- The wheel that drives a robot's toothed track belt and carries the robot's weight on it.
- Belt: 12.7 mm pitch, 36 teeth round the wheel. Teeth 2.2 high, 4.4 wide at the tip and 6 at the root; the land between them runs at 72 mm radius.
- A V-rib in the middle of the wheel's width stands 3 mm above the teeth, 3 wide at its tip and 6.8 at its root.
- Hub: a 47.94 mm spigot and a flat flange 70 across. Six metal sleeves, 6.35 outside and 25.4 long, on a 58 mm circle take the squeeze of the screws.
- Torque 12 N m at peak; 216 N of weight, with shocks from stairs and stones.
- Runs open in mud and gravel.
- Four to a robot, 40 a year.

Forty wheels a year don't pay for a mould, so I turn them from hard urethane plate, which takes knocks from stones, and mill the teeth and openings.

The wheel is 144 mm across and 25.4 wide, as long as the sleeves, so the screws clamp metal and the urethane isn't left to creep. Holes of 6.4 mm take the sleeves, and the bore is 48. Tooth spaces are 2.7 deep, 5.4 wide at the floor and 7.4 at the mouth, so the belt bears on its lands and its teeth don't bottom. The V-groove goes down to 66.3 mm radius, half a millimetre below the rib.

Eighteen windows between 37 and 63.5 mm radius let mud out sideways and save weight. They leave spokes 2.5 mm thick and 2.8 mm of rim under the groove.

CAD program (FreeCAD, mm):

```python
"""Drive pulley."""

import math
import FreeCAD as App
import Part
from FreeCAD import Vector

LEAD_IN = 0.5
PULLEY_TEETH = 36
PULLEY_R, PULLEY_W = 72, 25.4
TOOTH_H = 2.2
IDLER_R = PULLEY_R - TOOTH_H
RIB_H, RIB_TIP, RIB_ROOT, RIB_PLAY = 3, 3, 6.8, 0.5  # V-rib, its height above the teeth
SPOKES, SPOKE_T = 18, 2.5
WINDOW_R0, WINDOW_R1, WINDOW_CORNER = 37, 63.5, 3.5
HUB_D = 48
HUB_BOLT_R = 29
HUB_BOLTS = 6
PULLEY_SLEEVE_HOLE = 6.4
GROOVE_DEPTH, GROOVE_FLOOR, GROOVE_MOUTH = 2.7, 5.4, 7.4
UP = Vector(0, 0, 1)


def polar(r, angle):
    return Vector(r * math.cos(math.radians(angle)), r * math.sin(math.radians(angle)), 0)


def ring(r, count, start=0):
    return [polar(r, start + 360 * k / count) for k in range(count)]


def turned_copies(shape, count):
    return [shape.rotated(Vector(0, 0, 0), UP, 360 * k / count) for k in range(count)]


def half_section(*corners):
    """The half section of a round piece, from corners (r, z); a third number is that corner's chamfer."""
    points = []
    for k, (r, z, *cut) in enumerate(corners):
        here = Vector(r, 0, z)
        for j in (k - 1, k + 1) if cut else ():
            next_r, next_z = corners[j % len(corners)][:2]
            way = (Vector(next_r, 0, next_z) - here).normalize()
            points.append(here + way * cut[0])
        if not cut:
            points.append(here)
    return Part.Face(Part.makePolygon(points + points[:1]))


HUB_BOLT_CIRCLE = ring(HUB_BOLT_R, HUB_BOLTS)


def grooved_rim(r, root_r):
    """Corners of a wheel's rim, with the groove for the belt's V-rib; root_r is where the belt's teeth end."""
    floor = root_r - RIB_H - RIB_PLAY
    half_floor = RIB_TIP / 2 + RIB_PLAY
    half_mouth = half_floor + (r - floor) * (RIB_ROOT - RIB_TIP) / 2 / (RIB_H + TOOTH_H)
    middle = PULLEY_W / 2
    return [(r, 0, LEAD_IN), (r, middle - half_mouth), (floor, middle - half_floor), (floor, middle + half_floor), (r, middle + half_mouth),
            (r, PULLEY_W, LEAD_IN)]


def wheel_section(r):
    return half_section((HUB_D / 2, 0, LEAD_IN), *grooved_rim(r, IDLER_R), (HUB_D / 2, PULLEY_W, LEAD_IN))


def wheel_window():
    """The opening between two spokes."""
    # half the angle that the opening spans at its inner and outer radius
    a0, a1 = [180 / SPOKES - math.degrees(math.asin(SPOKE_T / 2 / r)) for r in (WINDOW_R0, WINDOW_R1)]
    outline = Part.Wire([
        Part.Arc(polar(WINDOW_R0, a0), polar(WINDOW_R0, 0), polar(WINDOW_R0, -a0)).toShape(),
        Part.LineSegment(polar(WINDOW_R0, -a0), polar(WINDOW_R1, -a1)).toShape(),
        Part.Arc(polar(WINDOW_R1, -a1), polar(WINDOW_R1, 0), polar(WINDOW_R1, a1)).toShape(),
        Part.LineSegment(polar(WINDOW_R1, a1), polar(WINDOW_R0, a0)).toShape(),
    ])
    window = Part.Face(outline).extrude(UP * PULLEY_W)
    return window.makeFillet(WINDOW_CORNER, [e for e in window.Edges if e.BoundBox.ZLength > 1])


def tooth_space():
    floor, flare = PULLEY_R - GROOVE_DEPTH, GROOVE_MOUTH - GROOVE_FLOOR
    points = [Vector(floor, -GROOVE_FLOOR / 2, 0), Vector(floor + 2 * GROOVE_DEPTH, -GROOVE_FLOOR / 2 - flare, 0),
              Vector(floor + 2 * GROOVE_DEPTH, GROOVE_FLOOR / 2 + flare, 0), Vector(floor, GROOVE_FLOOR / 2, 0)]
    groove = Part.Face(Part.makePolygon(points + points[:1])).extrude(UP * PULLEY_W)
    return groove.makeFillet(1.6, [e for e in groove.Edges
                                   if e.BoundBox.ZLength > 1 and e.CenterOfMass.x < floor + 0.1])


def spoked_wheel(r, bolt_hole, grooves):
    wheel = wheel_section(r).revolve(Vector(0, 0, 0), UP, 360)
    cuts = turned_copies(wheel_window(), SPOKES)
    cuts += turned_copies(grooves, PULLEY_TEETH)
    cuts += [Part.makeCylinder(bolt_hole / 2, PULLEY_W, place) for place in HUB_BOLT_CIRCLE]
    return wheel.cut(cuts)


def make_drive_pulley():
    return spoked_wheel(PULLEY_R, PULLEY_SLEEVE_HOLE, tooth_space())


result = make_drive_pulley()
Part.show(result)
```
